On a 185 kg tracked mower, this piece carries the outer ends of the right track's three wheel axles. The frame's side plate carries the inner ends. Datum: the side plate's outer face, the floor, and the middle axle.

- It joins the side plate along its length.
- Axle units are 125.2 mm long and need 2 mm more for a shim. M10 bolts hold them.
- Middle axle: 95 mm high, fixed; wheel radius 67.
- End axles: 305 mm fore and aft, 109 mm high; wheel radius 81. They must slide 40 mm inward and 16 mm outward.
- Wheel rims are 24 mm wide, centred 84 mm out.
- A drive bracket stands on a flat seat 151 mm high, on three M8 bolts 114 mm out, at 110, 192 and 274 mm to the rear.
- An outer axle end may take 907 N in a jolt.
- Mud, stones and wet. 600 a year.

The beam needs an upright wall for the axles and a level top for the bracket, so one folded angle does both. It is 4.76 mm S235, laser-cut and bent once, then welded to the side plate. The three M8 holes end 4 mm short of the bend, less than the plate's thickness, and bending would pull them oval. They are cut as small pilot holes and drilled to 9 mm after bending.

The wall's inner face lies 127.2 mm out, which is the axle unit plus its shim. Its rounded ends reach 347 mm to enclose the end slots. These are 82 × 11 mm and give the 40 mm inward and 16 mm outward.

The wheels stand higher than the top, so it has a closed opening for the middle one and open notches for the end ones. All are 34 mm wide, 5 mm clear of the rim on each side. The notches start 187 mm from the middle, which just clears a wheel slid fully in.

From there I count on the wall alone: with the axle slid fully out, 907 N × 134 mm on a 74 mm height gives 28 MPa.

The top is worked much harder. It reaches the wall over two bridges between the openings, each 118 mm wide and centred 128 mm fore or aft. With that axle 321 mm from the middle, the nearer bridge takes 907 N × 449 / 256 = 1591 N. Over the 63 mm from the openings' inner edge to the wall, that bends the 4.76 mm plate to 225 MPa. S235 yields at 235 MPa, so the top holds by only 4%. The axles, clamped at both ends, take a share that I leave out.

The part in CadQuery (millimetres):

```python
"""Right track beam."""

import cadquery as cq

PLATE_T = 4.76
CLEAR = {4: 4.5, 5: 5.5, 6: 6.6, 8: 9, 10: 11}  # clearance holes
SIDE_X = 306  # outer face of a side plate
TRACK_X = 390
CARCASS = 15
TREAD = 13
IDLER_R = 81
ROLLER_R = 67
IDLER_Z, ROLLER_Z = CARCASS + TREAD + IDLER_R, CARCASS + TREAD + ROLLER_R
SPROCKET_Y = -192
BEAM_X, BEAM_Z, BEAM_HALF, BEAM_END_R, BEAM_TIP = 438, 151, 308, 32, 347
SLOT_Y, SLOT_L = 286, 82  # slots of the end axles; they leave 16 for a track that has stretched
WHEEL_SLOT, ROLLER_SLOT, IDLER_SLOT = 34, 138, 187
FOOT_BOLT_X = 420
FOOT_PITCH = 82

FOOT_BOLTS = [(FOOT_BOLT_X - SIDE_X, SPROCKET_Y + k * FOOT_PITCH) for k in (-1, 0, 1)]


def make_right_beam():
    out, middle = BEAM_X - SIDE_X, TRACK_X - SIDE_X
    bottom = IDLER_Z - BEAM_END_R
    bend_x, bend_z = out - 2 * PLATE_T, BEAM_Z - 2 * PLATE_T  # centre of the bend

    beam = (
        cq.Workplane("XZ")
        .moveTo(out, bottom)
        .lineTo(out, bend_z)
        .tangentArcPoint((bend_x, BEAM_Z), relative=False)
        .lineTo(0, BEAM_Z)
        .lineTo(0, BEAM_Z - PLATE_T)
        .lineTo(bend_x, BEAM_Z - PLATE_T)
        .tangentArcPoint((out - PLATE_T, bend_z), relative=False)
        .lineTo(out - PLATE_T, bottom)
        .close()
        .extrude(BEAM_HALF, both=True)
    )

    side = cq.Workplane("YZ", origin=(out, 0, 0))
    beam = beam.union(
        side.center(0, IDLER_Z).slot2D(2 * BEAM_TIP, 2 * BEAM_END_R).extrude(-PLATE_T)
    )
    axle_slots = (
        cq.Workplane("YZ", origin=(out, 0, 0))
        .pushPoints([(-SLOT_Y, IDLER_Z), (SLOT_Y, IDLER_Z)])
        .slot2D(SLOT_L, CLEAR[10])
        .extrude(-PLATE_T)
    )
    roller_hole = (
        cq.Workplane("YZ", origin=(out, 0, ROLLER_Z))
        .circle(CLEAR[10] / 2)
        .extrude(-PLATE_T)
    )
    beam = beam.cut(axle_slots).cut(roller_hole)

    # the wheels stand up through the top
    roller_slot = (
        cq.Workplane("XY", origin=(middle, 0, BEAM_Z))
        .slot2D(ROLLER_SLOT, WHEEL_SLOT, 90)
        .extrude(-PLATE_T)
    )
    idler_slots = (
        cq.Workplane("XY", origin=(middle, 0, BEAM_Z))
        .pushPoints([(0, -BEAM_HALF), (0, BEAM_HALF)])
        .slot2D(2 * (BEAM_HALF - IDLER_SLOT), WHEEL_SLOT, 90)
        .extrude(-PLATE_T)
    )
    foot_holes = (
        cq.Workplane("XY", origin=(0, 0, BEAM_Z))
        .pushPoints(FOOT_BOLTS)
        .circle(CLEAR[8] / 2)
        .extrude(-PLATE_T)
    )
    return beam.cut(roller_slot).cut(idler_slots).cut(foot_holes)


result = make_right_beam()
```
